- Needed: 200,000 a year of the wheel that drives the last pinion of a small servo.
- Datum: top face of the output wheel, which turns just below. Heights in mm.
- Driven by a hardened 12-tooth pinion, module 0.3, 20°, shift +0.4, axis 9 away, teeth from 0 to 1.9.
- Sits on the last pinion's end: hard stub teeth ground to 5.02 across, from a shoulder at 0.3 up to 1.85. The wheel goes on from above.
- A bearing housing hangs down to 2.05.
- The output's neck, Ø6.8, stands 11 from this wheel's axis.
- Stalled, it transmits 0.31 N m. It runs in grease at about 240 rpm.

Space is the first limit: 2.05 mm between the output wheel and the bearing housing. A flat wheel 1.5 mm thick on the shoulder clears the one by 0.3 mm and the other by 0.25 mm.

The centre distance gives 48 teeth. With a shift of −0.4 the tips measure 14.76 mm, which passes the output's neck with 0.22 mm to spare.

At stall the teeth carry 0.31 / 0.0072 = 43 N on that narrow face, about 1,500 MPa of contact pressure. Brass or soft steel would indent, so the wheel is 16MnCr5, turned, hobbed and case-hardened.

Hardening moves the bore, so it is ground afterwards to 5.00 mm. That gives 0.02 mm of interference on the stubs, enough between two hard parts. The 0.15 mm chamfer on the lower side lets them start straight.

The model, in build123d:

```python
"""Third wheel, lower side on z = 0, which lies 0.3 above the output wheel's top face.

WHEEL_3_Z counts from the servo's bottom face; only the thickness is taken from it.
"""

import math
from build123d import *

WHEEL_3 = (0.3, 48, -0.4, 0.03)
PRESSURE_ANGLE = 20


def tip_d(gear):
    module, teeth, shift, _ = gear
    return module * (teeth + 2 + 2 * shift)


def root_d(gear):
    return tip_d(gear) - 4.5 * gear[0]


WHEEL_3_Z = (19.35, 20.85)
LARGE_SEAT_D = 5
LEAD_IN = 0.15
ON_BASE = (Align.CENTER, Align.CENTER, Align.MIN)


def level(z):
    return Plane.XY.offset(z)


def height(span):
    return span[1] - span[0]


def teeth_sketch(gear, z):
    """Involute teeth at height z, the first tooth on +x."""
    module, teeth, shift, backlash = gear
    pressure = math.radians(PRESSURE_ANGLE)
    base, root, tip = module * teeth / 2 * math.cos(pressure), root_d(gear) / 2, tip_d(gear) / 2
    at_pitch = (math.pi / 2 + 2 * shift * math.tan(pressure) - backlash / module) / teeth

    def half_tooth(r):
        roll = math.acos(min(base / r, 1))
        return at_pitch + (math.tan(pressure) - pressure) - (math.tan(roll) - roll)

    def point(tooth, r, angle):
        turn = angle + 2 * math.pi * tooth / teeth
        return r * math.cos(turn), r * math.sin(turn)

    foot = max(base, root)
    flank = [(r, half_tooth(r)) for r in (foot, 0.6 * foot + 0.4 * tip, tip)]
    half_foot = half_tooth(foot)
    with BuildSketch(level(z)) as sketch:
        with BuildLine():
            for k in range(teeth):
                rising, falling = ([point(k, r, side * a) for r, a in flank] for side in (-1, 1))
                ThreePointArc(*rising)
                ThreePointArc(rising[-1], point(k, tip, 0), falling[-1])
                ThreePointArc(*falling)
                Line(point(k, root, half_foot), point(k + 1, root, -half_foot))
                if base > root:
                    Line(point(k, root, -half_foot), rising[0])
                    Line(falling[0], point(k, root, half_foot))
        make_face()
    return sketch.sketch


with BuildPart() as wheel:
    extrude(teeth_sketch(WHEEL_3, 0), amount=height(WHEEL_3_Z))
    Cylinder(LARGE_SEAT_D / 2, height(WHEEL_3_Z), align=ON_BASE, mode=Mode.SUBTRACT)
    Cone(LARGE_SEAT_D / 2 + LEAD_IN, LARGE_SEAT_D / 2, LEAD_IN, align=ON_BASE, mode=Mode.SUBTRACT)

result = wheel.part
```
